Just ahead of a small boat's propeller, the shaft needs a bearing that runs under water.
- Shaft: ground stainless steel, 7.95 mm, up to 3,000 rpm either way.
- Seat: the aft end of an aluminium tube, 16 mm outside, bored 12 H7 for 16 mm. A cross hole 22 mm from the tube's end lets water in.
- The propeller's hub begins 4 mm aft of the tube's end and must not touch.
- Load: the weight of shaft and propeller, about 2 N, plus imbalance. Thrust is taken elsewhere.
- Fresh water with fine grit; no grease.
- It must stay in its seat and be replaceable with hand tools.
- 24 a year.

Water is the only lubricant, so the bush is acetal, which runs wet on stainless steel and doesn't corrode. The load is tiny: 2 N over 16 × 8 mm is under 0.02 MPa, at 1.25 m/s.

The body is 12.09 mm in a 12 mm seat, a press fit, with a 0.5 mm chamfer to start it. Pressing and swelling close the bore by about 0.1 mm. It is therefore turned to 8.15 mm, to end near 8.05 mm with 0.1 mm of running clearance.

The body is 14 mm long, which stops short of the cross hole, so water reaches its inner end. A 15.5 × 2 mm flange sets the depth against the tube and leaves 2 mm to the hub. If the press fit ever slackens, the hub keeps the bush from walking out. Seat and bore are turned in one chucking, so they are concentric.

CAD program (CadQuery, mm):

```python
"""Shaft bush. The flange's underside is z = 0."""

import cadquery as cq

BUSH_D, BUSH_PRESS, BUSH_L, BUSH_FLANGE, BUSH_FLANGE_T = 12, 0.09, 14, 15.5, 2
BUSH_BORE = 8.15  # it closes by 0.1 when pressed in and wet

result = (
    cq.Workplane("XY")
    .circle((BUSH_D + BUSH_PRESS) / 2)
    .extrude(-BUSH_L)
    .faces("<Z")
    .edges()
    .chamfer(0.5)
    .union(cq.Workplane("XY").circle(BUSH_FLANGE / 2).extrude(BUSH_FLANGE_T))
    .cut(
        cq.Workplane("XY", origin=(0, 0, -BUSH_L - 1))
        .circle(BUSH_BORE / 2)
        .extrude(BUSH_L + BUSH_FLANGE_T + 2)
    )
)
```
